Each arm of a gait trainer is a box 55 mm wide inside, holding the hip drive. This part is its wall toward the patient. It closes the drive off and carries up to 2.5 kN at the hip, cantilevered from a cross beam, when a patient stands on one foot. Sixty a year, usable on either side.

Positions from the hip axis, forward / up, in mm:
- hip shaft 0 / 0; rocker shaft 120 / 45; thigh stops -68 / -38 and 181 / -18, all on 12 mm spigots
- drive pivot 344 / 83, 14 mm shank; its flange is held by three M4 screws, threaded into the plate 12.5 from the pivot's axis, one of them straight above it
- cross beam, and on the plate's other face the block that closes the arm's front: M8 at 575 / -19, 1, 90 and 114; 6 mm dowels at 587 / -9 and 72; 28 mm cable way at 575 / 30
- waist brace: studs with 12 mm spigots at 72 / 68 and -50 / 68; M12 latch at -86 / 68
- armrest bar: underside 116 up, top 128 up, reaching back to -70; M4 threads in its side, 122 up, at 520, 390, 260, 125, 35 and -55

The patient's side must be smooth to touch.

Everything lies in one plane, so a flat plate does it: 6 mm 6061-T6, laser-cut about 715 mm long, chamfered on both faces and anodised. The holes are symmetrical through the thickness, so one part serves both arms. The chamfers are 0.5 mm, at the reamed holes and all round the outline. With only the holes chamfered, the laser's sharp edge would be left where the patient touches the plate.

The slimmest stretch is 105 mm high, about 485 mm ahead of the hip. There 2.5 kN gives 1,213 N m / 11,025 mm³ = 110 MPa, against about 240 yield.

Toward the rear the plate stays at full height up to the armrest. It stiffens the bar there, and gives the brace's studs and latch a place beside the patient's waist.

All spigot holes are reamed in one jig, because the drive's geometry depends on their distances. At the front the plate hands on 2.5 kN x 575 mm = 1,438 N m. The two dowels, 81 mm apart, can't carry that alone: 17.7 kN each would press 493 MPa on 6 x 6 mm of aluminium. So the four M8 screws must be tightened to 25 N m, about 17 kN each. At a friction of 0.15 their grip on the plate's two faces holds about 1,130 N m, which leaves the dowels 3.8 kN each, or 105 MPa. Both faces count, although the block hangs on the same screws: the patient's 1 kN stands on a foot nearer the middle than the arm, so it loads this plate with 2.5 kN and pushes the arm's outer wall up with 1.5 kN. The block brings that wall's 863 N m back to this plate, and only 575 N m go on into the beam. The dowel holes are reamed through into the mating parts and marked as a set. The latch screws straight into an M12 thread.

The part in CadQuery (millimetres):

```python
"""Inner plate. Closes the arm toward the patient; its rear stands up under the elbow rest, and carries the waist brace.
x points to the rear and y up; the hip axis lies at x = 940, y = 910."""

import math
import cadquery as cq

DECK_Z = 1038
ARM_T = 6
ARM_FRONT = 345
ARM = [(ARM_FRONT, 872), (402, 872, 14), (455, 936, 16), (607, 936, 40), (664, 908, 60), (850, 802, 80), (1030, 782, 30), (1058, 858, 70), (1004, 952, 70), (836, DECK_Z + 7)]
PLATE_BOLTS, BLOCK_BOLTS = ([(365, z) for z in pair] for pair in ((891, 1024), (911, 1000)))  # the second pair holds the arm while its outer plate is off
ROOT_BOLTS = PLATE_BOLTS + BLOCK_BOLTS
ROOT_DOWELS = [(353, 901), (353, 982)]
ROOT_WAY = (365, 940)
ROOT_WAY_D = 28
TOP_BAR_T = 12
TOP_BAR_SCREWS = (420, 550, 680, 815)
REST_BAR_SCREWS = (905, 995)
HOOK_Z = 978
LUGS = [(868, HOOK_Z), (990, HOOK_Z)]
BRACE_PIN = (1026, HOOK_Z)
EAR = 17
PIN_SHANK = 14
FLANGE_SCREW_R = 12.5
HIP_TRUNNION = (596, 993)
ROCKER_AT = (820, 955)
ROCKER_SHAFT_D = 16
SPIGOT = (12, ARM_T - 0.2)
HIP = (940, 910)
HIP_RANGE = (-20, 76)
OVERRUN = 1  # from the end of the controller's range to a hard stop
CHEEK_BACK = 42
GUIDE_T = 15
CLEAR = {3: 3.4, 4: 4.5, 5: 5.5, 6: 6.6, 8: 9, 10: 11, 12: 13}
LEAD_IN = 0.5
EDGE_CHAMFER = 0.5  # all round the outline, on both faces: the patient touches it


def polar(r, angle, centre=(0, 0)):
    return centre[0] + r * math.cos(math.radians(angle)), centre[1] + r * math.sin(math.radians(angle))


def swung(p, angle):
    return polar(math.hypot(*p), heading((0, 0), p) + angle)


def heading(a, b):
    return math.degrees(math.atan2(b[1] - a[1], b[0] - a[0]))


def turn_at(a, b, c):
    return (heading(b, c) - heading(a, b) + 180) % 360 - 180


def outline(points):
    """A closed outline through corners (x, y) or (x, y, radius); the first corner is sharp."""
    path = cq.Workplane("XY").moveTo(*points[0][:2])
    for a, b, c in zip(points, points[1:], points[2:] + points[:1]):
        if len(b) > 2:
            reach = b[2] * math.tan(math.radians(abs(turn_at(a, b, c))) / 2)
            path = path.lineTo(*polar(reach, heading(b, a), b))
            path = path.tangentArcPoint(polar(reach, heading(b, c), b), relative=False)
        else:
            path = path.lineTo(*b)
    return path.close()


def shifted(points, by):
    """The line through points, moved to its left; corner radii stay concentric."""
    out = []
    for k, b in enumerate(points):
        a, c = points[k - 1], points[(k + 1) % len(points)]
        if k in (0, len(points) - 1):
            out.append(polar(by, (heading(a, b) if k else heading(b, c)) + 90, b))
            continue
        turn = turn_at(a, b, c)
        radius = [b[2] - math.copysign(1, turn) * by] if len(b) > 2 else []
        out.append((*polar(by / math.cos(math.radians(turn / 2)), heading(a, b) + 90 + turn / 2, b), *radius))
    return out


def hip_stop(angle, y, r):
    """Where a point of the thigh lies at a hip angle."""
    dy, dz = swung((y, -r), -angle)
    return HIP[0] + dy, HIP[1] + dz


def flange_holes(at=(0, 0)):
    return [polar(FLANGE_SCREW_R, 90 + 120 * k, at) for k in range(3)]


HIP_STOPS = [hip_stop(HIP_RANGE[0] - OVERRUN, CHEEK_BACK + ROCKER_SHAFT_D / 2, 60), hip_stop(HIP_RANGE[1] + OVERRUN, -GUIDE_T - ROCKER_SHAFT_D / 2, 180)]  # the thigh's side plates meet a shaft at each

ARM_SHAFTS = [HIP, ROCKER_AT, *HIP_STOPS]
BAR_SCREWS, REAR_BAR_SCREWS = ([(y, DECK_Z - TOP_BAR_T / 2) for y in row] for row in (TOP_BAR_SCREWS, REST_BAR_SCREWS))

edge = shifted(ARM, -3)[:-2] + [(BRACE_PIN[0] + EAR, DECK_Z, 4), (ARM_FRONT, DECK_Z)]
plate = outline(edge).extrude(ARM_T).faces("|Z").edges().chamfer(EDGE_CHAMFER)

# reamed fits, with a lead-in at each face
plate = (
    plate.faces(">Z").workplane(origin=(0, 0, 0))
    .pushPoints([HIP_TRUNNION]).hole(PIN_SHANK)
    .pushPoints(ARM_SHAFTS + LUGS).hole(SPIGOT[0])
    .pushPoints(ROOT_DOWELS).hole(6)
    .faces("|Z").edges().filter(lambda e: e.IsClosed()).chamfer(LEAD_IN)
)

# plain holes
plate = (
    plate.faces(">Z").workplane(origin=(0, 0, 0))
    .pushPoints(flange_holes(HIP_TRUNNION)).hole(4)
    .pushPoints(ROOT_BOLTS).hole(CLEAR[8])
    .pushPoints(BAR_SCREWS + REAR_BAR_SCREWS).hole(CLEAR[4])
    .pushPoints([ROOT_WAY]).hole(ROOT_WAY_D)
    .pushPoints([BRACE_PIN]).hole(12)
)

result = plate
```
